A gearbox turns a robot's load table through this gear. The table's ring has 126 outer teeth of module 3, 20° pressure angle and 30 mm face width, already thinned by 0.075 mm. The gearbox shaft stands 216 mm from the ring's axis, and total backlash should be 0.15 mm.

Measure heights from the shaft's shoulder. The ring's teeth run from 2 to 32 mm. The shaft is 16 mm in diameter and ends at 33 mm. Its 5 mm wide key is 22 mm long over its round ends, and reaches 10 mm from the axis. A washer of 31 mm, 6 mm thick, is screwed onto the shaft's end and must clamp the gear against the shoulder. The table's underside is at 46 mm.

The table needs 300 Nm lasting and 400 Nm peak, in both directions, with frequent starts. Grease lubrication, 300 a year.

The centre distance sets the tooth count: 2 × 216 / 3 − 126 = 18. That is just enough to avoid undercut at 20°.

At peak the gear carries 400 / 7 = 57 Nm, or 2.1 kN at its 27 mm pitch radius. Bending at the tooth root is about 2,110 / (30 × 3 × 0.31) = 76 MPa. The teeth are amply strong, but this gear turns seven times for each turn of the table, so its flanks wear first. It is hobbed from 16MnCr5 and case-hardened, and the bore is ground last, after any distortion.

It is 34 mm long. That covers the ring's teeth with 2 mm to spare at each end, and stands 1 mm past the shaft, so the washer clamps the gear and not the shaft. The keyway is broached right through and reaches 10.3 mm from the axis, which leaves over 12 mm of steel below the tooth roots. The key is the tightest place: 57 Nm at 8 mm radius is 7.1 kN, on 17 × 2 mm of its flank, or 210 MPa. A key of drawn C45 yields above 400 MPa, so it holds with a factor of about 1.9, and it limits the peak long before the teeth do. The teeth are thinned by 0.075 mm for their half of the backlash.

The part in build123d (millimetres):

```python
"""Pinion."""

import math
from build123d import *

sin, cos, tan = (lambda a, f=f: f(math.radians(a)) for f in (math.sin, math.cos, math.tan))


def polar(r, a):
    return r * cos(a), r * sin(a)


LEAD_IN = 0.5
HEIGHT = 330
CHEEK_APEX = 474
CHEEK_R = 560
END_Y = CHEEK_R - CHEEK_APEX
RAIL_R = 544
BUMPER_DEPTH = 32
FRONT_BUMPER_DEPTH = 60
LENGTH = 2 * (RAIL_R - END_Y) + BUMPER_DEPTH + FRONT_BUMPER_DEPTH
PAD_T = 5
TABLE_T = 12.7
TABLE_TOP = HEIGHT - PAD_T
TABLE_Z = TABLE_TOP - TABLE_T
SLEW_H = 56
SLEW_RING_H = 44
MODULE = 3
PINION_TEETH = 18
FACE = 30
BACKLASH = 0.15
PINION_W = FACE + 4
PINION_BORE = 16
PINION_Z = TABLE_Z - SLEW_RING_H - 2
PLATFORM_T = 18.6
PLATFORM_TOP = TABLE_Z - SLEW_H
PLATFORM_Z = PLATFORM_TOP - PLATFORM_T
JOURNAL = 20
PULLEY_Z = 154
PULLEY_W = 30
GEARBOX_Z = 136
GEARBOX = {750: (90, 80, 100, 6, 54, 65, JOURNAL, 6, PULLEY_Z - GEARBOX_Z, PULLEY_Z + PULLEY_W - 1 - GEARBOX_Z),
           400: (62, 50, 70, 5, 62, 48, PINION_BORE, 5, PINION_Z - PLATFORM_Z, PINION_Z + PINION_W - 1 - PLATFORM_Z)}
DOWN = (Align.CENTER, Align.CENTER, Align.MAX)


def holes(points, d, plane=Plane.XY, depth=None):
    """Holes square to the plane: right through, or so deep under it."""
    with Locations([plane * Pos(*p) for p in points]):
        Cylinder(d / 2, depth or 2 * LENGTH, align=DOWN if depth else Align.CENTER, mode=Mode.SUBTRACT)


def keyway_reach(d, w):
    return d / 2 + (w - 0.4) / 2


def keyway(d, w):
    """DIN 6885 keyway right through a hub, on its +x side."""
    Box(keyway_reach(d, w), w, LENGTH, align=(Align.MIN, Align.CENTER, Align.CENTER), mode=Mode.SUBTRACT)


def gear(teeth, plane=Plane.XY):
    """Involute teeth of 20 degrees, with one tooth on +x."""
    pitch = MODULE * teeth / 2
    base, root, tip = pitch * cos(20), pitch - 1.25 * MODULE, pitch + MODULE
    unrolled = lambda r: math.degrees(math.tan(a := math.acos(min(base / r, 1))) - a)
    half = lambda r: 90 / teeth - math.degrees(BACKLASH / 4 / pitch) + unrolled(pitch) - unrolled(r)
    radii = [max(base, root), (max(base, root) + tip) / 2, tip]
    with BuildLine() as tooth:
        for side in (-1, 1):
            ThreePointArc(*[polar(r, side * half(r)) for r in radii])
            if base > root:
                Line(polar(root, side * half(root)), polar(base, side * half(base)))
        ThreePointArc(polar(tip, -half(tip)), (tip, 0), polar(tip, half(tip)))
        ThreePointArc(polar(root, half(root)), polar(root, 180 / teeth), polar(root, 360 / teeth - half(root)))
    return plane * Face(Wire([e.rotate(Axis.Z, 360 * k / teeth) for k in range(teeth) for e in tooth.edges()]))


with BuildPart() as p:
    extrude(gear(PINION_TEETH), PINION_W, dir=(0, 0, 1))
    holes([(0, 0)], PINION_BORE)
    chamfer([e for e in p.edges().filter_by(GeomType.CIRCLE) if e.is_closed], LEAD_IN)
    keyway(PINION_BORE, GEARBOX[400][7])

result = p.part
```
